This cover closes the motor's rear and carries the brush gear and rear bearing. Datum: its seat in the can, on the axis; ahead is into the motor.

- Can: 31 mm bore ahead, with a keyway of 1 mm radius, 2.5 mm long, at 90 degrees. Behind, a rim of 33.6 mm bore curls over the cover with four dents, 0.4 mm deep, at 75 degrees and every 90 degrees from there.
- Bearing boss: metal, 14 mm, from 1 mm ahead to 6 mm behind, with a 13 mm groove 1.3 mm wide.
- Two 1.5 mm pivot pins at ±(5, -9), ending 1.15 mm behind. Brush arms swing on them from 1.8 mm ahead.
- Two live terminals, 0.76 x 2 mm, at ±(-2.5, -10.5), with shoulders 2 mm behind.
- Two springs push outward with about 1 N at 14 mm radius, 6.5 mm ahead.
- At assembly, 1.2 mm pins at ±(9.8, 1.8) hold the arms back from outside.

24 V, 2.3 A at stall; 3,000 a year.

The cover holds live parts apart and places them to each other, so one moulding in flame-retardant, glass-filled PBT does both. The metal boss lies in the mould, and plastic fills its groove, which locks it lengthwise.

The plate is 2 mm thick, with a rounded edge for the can's rim and hollows for its four dents. A wall 8 mm high centres the cover in the can with 0.1 mm all round, insulates the arms from the steel, and gives the springs their abutment. It is 1 mm thick at the top and has 1 degree of draft. A key of 0.9 mm radius enters the keyway and fixes the brushes' angle.

The plate's edge is 33.4 mm across, which gives it 0.1 mm all round like the wall. At 33.6 mm, the same as the rim's bore, it could jam there before the wall centres anything.

Posts 1.55 mm high lengthen the pivots' hold to 2.7 mm. The holes are blind and 1.49 mm wide, for a light press. The terminals' slots pass through 1.5 mm posts, 3.5 mm in all, and are 0.08 mm narrower than the legs, whose edges bite. Two 1.4 mm holes let the assembly pins through with 0.1 mm all round; holes of 1.2 mm would leave these 1.2 mm pins no room and could grip them.

The model, in FreeCAD:

```python
"""Brush cover."""

import math
import FreeCAD as App
import Part
from FreeCAD import Vector

LIGHT_PRESS = 0.01  # of a bearing's outer ring, which its preload holds on a shoulder, or a knurled pin in a moulding
BITE = 0.08  # of a terminal's sheared edges in their slot
SLIDE = 0.015  # clearance of a bearing's outer ring that a wave washer pushes along its seat
MOULDED_PLAY = 0.2  # room in a moulding's seat, on the diameter
EDGE = 0.2  # broken edge
LEAD = 0.3  # lead-in chamfer
CAN_D, MOTOR_L = 35, 57
CAN_L = 55  # from the nose to the seam, where the cover sits and the rim begins
RIM_STRAIGHT = 0.2
RIM_R = 1.8
STAKES, STAKE_ANGLE, STAKE_R, STAKE_DEPTH = 4, 75, 1.4, 0.4
RIM_T = 0.7
CAN_BORE = 31
KEY_ANGLE = 90
KEYWAY_R = 1
KEY_L = 2
COVER_Z, COVER_T, RIM_BORE = -CAN_L, MOTOR_L - CAN_L, CAN_D - 2 * RIM_T
RIM_CENTRE = (CAN_D / 2 - RIM_R, -RIM_STRAIGHT)

# 694-2Z
MOTOR_BEARING_OUTSIDE = 11
MOTOR_BEARING_OUTER_LAND = 9  # bore of the outer ring, and of the shoulder that it bears on
COMMUTATOR_D = 9
BOSS_D, BOSS_L = 14, 4
BOSS_SHOULDER, BOSS_GROOVE_D, BOSS_GROOVE_W = 1, 13, 1.3
BOSS_SQUEEZE = 0.01  # what the shrinking cover takes off the bearing seat
COVER_FACE_D, COVER_HUB_D, COVER_WALL, COVER_WALL_H = 30.4, 17, 1, 8
DRAFT, ROOT_R = 1, 0.4  # of the mouldings
BRUSH_L = 3.5
BRUSH_Z = -50.3
ARM_H = 5.8
PIVOT_AT = (5, -9)  # by the tangent at the contact: the brush feeds radially, and stays within 1 degree of neutral as it wears
PIVOT_D = 1.5
PIVOT_L = 9
PIVOT_POST_D = 4
ARM_PLAY = 0.25
PARK_PIN, PARK_Y, PARK_LIFT = 1.2, 2.6, 12  # pins through the cover hold the arms' tips back while it goes on
TAB_AT = (-2.5, -10.5)
TAB_T = 0.76
TAB_LEG_W = 2
TAB_POST_H = 1.5
TAB_POST_WALL = 1.2
ARM_X = COMMUTATOR_D / 2 + BRUSH_L
PIVOT_Z = BRUSH_Z + ARM_H / 2 + ARM_PLAY
PIVOT_POST_H = BRUSH_Z - ARM_H / 2 - ARM_PLAY - COVER_Z


def polar(r, degrees):
    return r * math.cos(math.radians(degrees)), r * math.sin(math.radians(degrees))


def chamfered(corners):
    """The points of a half section from its corners (d, z) or (d, z, chamfer)."""
    points = [Vector(c[0] / 2, 0, c[1]) for c in corners]
    out = []
    for k, (corner, p) in enumerate(zip(corners, points)):
        ways = [points[k - 1] - p, points[(k + 1) % len(points)] - p]
        out += [p + way.normalize() * corner[2] for way in ways] if len(corner) > 2 else [p]
    return out


def half_section(corners):
    """A turned piece's half section, in the plane XZ."""
    points = chamfered(corners)
    return Part.Face(Part.makePolygon(points + points[:1]))


def rim_point(r, degrees):
    """A point of the can's rolled rim, in the half section."""
    x, z = polar(r, -degrees)
    return Vector(RIM_CENTRE[0] + x, 0, RIM_CENTRE[1] + z)


def make_stakes():
    stake = Part.makeSphere(STAKE_R + RIM_T, rim_point(RIM_R + STAKE_R - STAKE_DEPTH, 45))
    return [stake.rotated(Vector(0, 0, 0), Vector(0, 0, 1), STAKE_ANGLE + k * 360 / STAKES) for k in range(STAKES)]


def drafted(depth):
    """What the draft takes off a diameter over this depth."""
    return 2 * depth * math.tan(math.radians(DRAFT))


WALL_OUTSIDE_R = (CAN_BORE - MOULDED_PLAY) / 2
WALL_INSIDE_R = WALL_OUTSIDE_R - COVER_WALL - drafted(COVER_WALL_H) / 2
BOSS_SEAT_D = MOTOR_BEARING_OUTSIDE + SLIDE + BOSS_SQUEEZE
BOSS_GROOVE_Z = (BOSS_SHOULDER - COVER_T - BOSS_GROOVE_W) / 2
BOSS_SECTION = [
    (MOTOR_BEARING_OUTER_LAND, BOSS_SHOULDER, EDGE), (BOSS_D, BOSS_SHOULDER), (BOSS_D, -COVER_T - BOSS_L, LEAD),
    (BOSS_SEAT_D, -COVER_T - BOSS_L, LEAD), (BOSS_SEAT_D, 0), (MOTOR_BEARING_OUTER_LAND, 0)]


def make_rear_boss():
    boss = half_section(BOSS_SECTION).revolve(Vector(0, 0, 0), Vector(0, 0, 1), 360)
    groove_at = Vector(0, 0, BOSS_GROOVE_Z)
    groove = Part.makeCylinder(BOSS_D, BOSS_GROOVE_W, groove_at)
    groove = groove.cut(Part.makeCylinder(BOSS_GROOVE_D / 2, BOSS_GROOVE_W, groove_at))
    return boss.cut(groove)


def both_sides(point):
    return [point, (-point[0], -point[1])]


def tab_post_outline(at, z, inset):
    """The rounded rectangle around a terminal at this height."""
    r = 1 - inset
    x = TAB_T / 2 + TAB_POST_WALL - 1
    y = TAB_LEG_W / 2 + TAB_POST_WALL - 1
    corners = []
    for k, (side_x, side_y) in enumerate([(1, 1), (-1, 1), (-1, -1), (1, -1)]):
        centre = Vector(at[0] + side_x * x, at[1] + side_y * y, z)
        corners.append([centre + Vector(*polar(r, 90 * k + turn), 0) for turn in (0, 45, 90)])
    edges = []
    for k, corner in enumerate(corners):
        edges.append(Part.Arc(*corner).toShape())
        edges.append(Part.LineSegment(corner[2], corners[(k + 1) % 4][0]).toShape())
    return Part.Wire(edges)


def cover_body():
    """The brush cover before the bearing boss, pivots and terminals take their room."""
    corner_r, taper = RIM_R - RIM_T, drafted(COVER_WALL_H) / 2
    edge_r = (RIM_BORE - MOULDED_PLAY) / 2
    edge_turn = math.degrees(math.acos((edge_r - RIM_CENTRE[0]) / corner_r))  # behind the straight edge, the rounding keeps the rolled rim's curve
    start, middle, end = [rim_point(corner_r, turn) for turn in (edge_turn, (edge_turn + 90) / 2, 90)]
    corner = Part.Arc(start, middle, end).toShape()
    points = [(COVER_FACE_D / 2 + EDGE, RIM_CENTRE[1] - corner_r), (COVER_FACE_D / 2, -COVER_T), (0, -COVER_T), (0, BOSS_SHOULDER),
              (COVER_HUB_D / 2, BOSS_SHOULDER), (COVER_HUB_D / 2 + LEAD, 0), (WALL_INSIDE_R - taper, 0), (WALL_INSIDE_R, COVER_WALL_H),
              (WALL_INSIDE_R + COVER_WALL - LEAD, COVER_WALL_H), (WALL_INSIDE_R + COVER_WALL, COVER_WALL_H - 2 * LEAD), (WALL_OUTSIDE_R, 0), (edge_r, 0)]
    outline = Part.makePolygon([end] + [Vector(x, 0, z) for x, z in points] + [start])
    section = Part.Face(Part.Wire([corner] + outline.Edges))
    cover = section.revolve(Vector(0, 0, 0), Vector(0, 0, 1), 360)
    roots = [e for e in cover.Edges if isinstance(e.Curve, Part.Circle)
             and abs(e.Curve.Center.z) < 1e-6 and e.Curve.Radius < WALL_INSIDE_R]
    cover = cover.makeFillet(ROOT_R, roots)
    cover = cover.cut(make_stakes())

    posts = []
    post_slope = math.tan(math.radians(2 * DRAFT))
    post_r = PIVOT_POST_D / 2 + LEAD
    for x, y in both_sides(PIVOT_AT):
        posts.append(Part.makeCone(post_r, post_r - PIVOT_POST_H * post_slope, PIVOT_POST_H, Vector(x, y, 0)))
    for at in both_sides(TAB_AT):
        outlines = [tab_post_outline(at, 0, 0), tab_post_outline(at, TAB_POST_H, TAB_POST_H * post_slope)]
        posts.append(Part.makeLoft(outlines, True, True))

    key_x, key_y = polar(CAN_BORE / 2, KEY_ANGLE)
    key_h = KEY_L - 2 * LEAD
    key_r = KEYWAY_R - MOULDED_PLAY / 2
    key_top_r = key_r - drafted(key_h) / 2
    key = Part.makeCone(key_r, key_top_r, key_h, Vector(key_x, key_y, 0))
    key_lead = Part.makeCone(key_top_r, key_top_r - 2 * LEAD * math.tan(math.radians(30)), 2 * LEAD, Vector(key_x, key_y, key_h))
    return cover.multiFuse(posts + [key, key_lead]).removeSplitter()


def park_place():
    """Where a pin stands against the tip of the lifted arm."""
    pin = Vector(ARM_X - PARK_PIN / 2, PARK_Y, 0) - Vector(*PIVOT_AT, 0)
    place = Vector(*PIVOT_AT, 0) + App.Rotation(Vector(0, 0, 1), -PARK_LIFT).multVec(pin)
    return place.x, place.y


def cover_pins():
    """The tight holes for the pivots, the slots for the terminals, and the holes for the pins that hold the brushes back."""
    pins = []
    pivot_end = PIVOT_Z - PIVOT_L - COVER_Z
    for x, y in both_sides(PIVOT_AT):
        pins.append(Part.makeCylinder((PIVOT_D - LIGHT_PRESS) / 2, PIVOT_POST_H - pivot_end, Vector(x, y, pivot_end)))
    slot_w = TAB_LEG_W - BITE
    for x, y in both_sides(TAB_AT):
        pins.append(Part.makeBox(TAB_T, slot_w, COVER_T + TAB_POST_H, Vector(x - TAB_T / 2, y - slot_w / 2, -COVER_T)))
    for x, y in both_sides(park_place()):
        pins.append(Part.makeCylinder((PARK_PIN + MOULDED_PLAY) / 2, COVER_T, Vector(x, y, -COVER_T)))
    return pins


body, boss, pins = cover_body(), make_rear_boss(), cover_pins()
hole = Part.makeCylinder(BOSS_GROOVE_D / 2, COVER_T + BOSS_SHOULDER, Vector(0, 0, -COVER_T))
cover = body.cut([boss, hole] + pins).removeSplitter()

result = cover
Part.show(result)
```
